When a powered brace straightens the knee, its thigh frame presses backward on the front of the thigh just above the kneecap. Design the stiff piece that spreads this force inside the fabric wrap.

Heights are from the knee pin. The thigh's axis stands 8 mm behind that pin.
- Wrap: 3 mm cloth outside the piece. Its inner face is a cone of 67 mm radius at 73 mm height, with a half angle of 5.5°, wider upward. It has a 16 mm hole on each side at that height. Hook tape joins the piece to the wrap, which is held to the frame again at 262 mm.
- Frame: two flat struts with inner faces 72 mm either side of the centre. Each has an M5 thread level with the axis, at 73 mm.
- Inside: a 3 mm foam liner, then the leg. No screw head may stand in.
- Load: about 430 N backward at peak, shared by both struts.
- The kneecap must stay clear as the knee bends.
- 100 a year, in contact with sweat.

The force comes from the front and leaves at two side points, so the natural shape is a U that works mostly in tension. Each leg of the U carries 215 N over 36 × 2 mm, or 3 MPa. A 2 mm wall is therefore enough, and it can still give a little with the thigh.

Sintered PA12 suits the curved shell with its bosses, without a mould for 100 a year.

A 13 mm boss on each side passes through the cloth and meets the strut, so the screw clamps plastic to metal and the cloth is not squeezed. The boss flares by 1.5 mm where it joins the shell. The M5 countersink opens inward and keeps the head below the liner.

In front the shell is 45 mm high, from 85 to 130 mm, and at the sides it drops to 58 mm. The raised front edge leaves the kneecap free. The ends run 11° past the bosses.

The raised front also tips the piece. Its middle is 34.5 mm above the screws, so 430 N can turn it with up to 15 N m, and one screw on each side can't hold that by friction. The front would slide down towards the kneecap. The hook tape must therefore hold it up on the wrap with about 210 N, which is 15 N m over 70 mm. At a cautious 5 N/cm² in shear this takes 42 cm², so the tape must cover the full height of the front over a width of at least 110 mm.

CAD program (CadQuery, mm):

```python
"""Knee cuff. The origin lies on the thigh's axis, level with the knee pin and 8 mm behind it; z is up, and the front faces -Y."""

import math
import cadquery as cq

STRUT_X = (72, 76)
CLEAR = {2.5: 2.9, 3: 3.4, 4: 4.5, 5: 5.5}  # clearance holes
SINK = {3: 6.8, 4: 9, 5: 11.2}  # ISO 10642 countersinks
WRAP = 3
CUFF = 2
CUFF_SINK = 0.5
SIDE_BOSS_D, BOSS_FLARE = 13, 1.5
THIGH_CONE = (63, 5.5)
THIGH_STUDS = [(-90, 73), (90, 73)]  # (turn, z)
KNEE_CUFF = [(-101, 61, 85), (-80, 58, 94), (0, 85, 130), (80, 58, 94), (101, 61, 85)]


def sin(angle):
    return math.sin(math.radians(angle))


def cos(angle):
    return math.cos(math.radians(angle))


def tan(angle):
    return math.tan(math.radians(angle))


def on_cone(cone, turn, z, lift=0):
    radius = cone[0] + z * tan(cone[1]) + lift * cos(cone[1])
    return radius * sin(turn), -radius * cos(turn), z - lift * sin(cone[1])


def edges_at(rows, turn):
    """The shell's lower and upper edge, eased from row to row."""
    a, b = next((a, b) for a, b in zip(rows, rows[1:]) if turn <= b[0] + 1e-6)
    share = (1 - cos(180 * (turn - a[0]) / (b[0] - a[0]))) / 2
    return [u + (v - u) * share for u, v in zip(a[1:], b[1:])]


def make_band(cone, rows, lift, thick):
    """A shell of even thickness round a cone."""
    first, last = rows[0][0], rows[-1][0]
    count = max(math.ceil((last - first) / 6), 16)
    sections = []
    for turn in (first + (last - first) * k / count for k in range(count + 1)):
        low, high = edges_at(rows, turn)
        corners = ((low, lift), (low, lift + thick), (high, lift + thick), (high, lift))
        sections.append(cq.Wire.makePolygon([cq.Vector(*on_cone(cone, turn, z, h)) for z, h in corners], close=True))
    return cq.Workplane(obj=cq.Solid.makeLoft(sections))


def make_cuff(cone, rows, thick, studs, frame_x):
    """A stiff shell inside a wrap. Its bosses reach through the cloth and are screwed to the frame, so the cloth bears on its whole face and not on a hole."""
    cuff = make_band(cone, rows, -WRAP - thick, thick)
    r, hole_r, sink_r = SIDE_BOSS_D / 2, CLEAR[5] / 2, SINK[5] / 2
    face, foot = thick - CUFF_SINK, thick - 1.5  # the root flares into the shell
    neck = face + BOSS_FLARE - 0.5
    slope = math.atan2(BOSS_FLARE + 0.5, neck - foot)
    ease = math.tan(slope / 2)  # tangent length of the 1 mm fillet at the neck

    for turn, z in studs:
        s = turn // 90
        x = on_cone(cone, 90, z, -WRAP - thick)[0] + CUFF_SINK
        long = frame_x - x
        # local x runs outward along the boss, local y is its radius
        plane = cq.Plane(origin=(s * x, 0, z), xDir=(s, 0, 0), normal=(0, -1, 0))
        boss = (
            cq.Workplane(plane)
            .moveTo(foot, 0)
            .lineTo(foot, r + BOSS_FLARE + 0.5)
            .lineTo(neck - ease * math.cos(slope), r + ease * math.sin(slope))
            .tangentArcPoint((neck + ease, r), relative=False)
            .lineTo(long, r)
            .lineTo(long, 0)
            .close()
            .revolve(360, (0, 0, 0), (1, 0, 0))
        )
        # the screw's countersunk hole, and room for its head through the shell
        screw = (
            cq.Workplane(plane)
            .polyline([
                (-CUFF, 0),
                (-CUFF, sink_r),
                (0, sink_r),
                (sink_r - hole_r, hole_r),
                (long, hole_r),
                (long, 0),
            ])
            .close()
            .revolve(360, (0, 0, 0), (1, 0, 0))
        )
        cuff = cuff.union(boss).cut(screw)
    return cuff


result = make_cuff(THIGH_CONE, KNEE_CUFF, CUFF, THIGH_STUDS, STRUT_X[0])
```
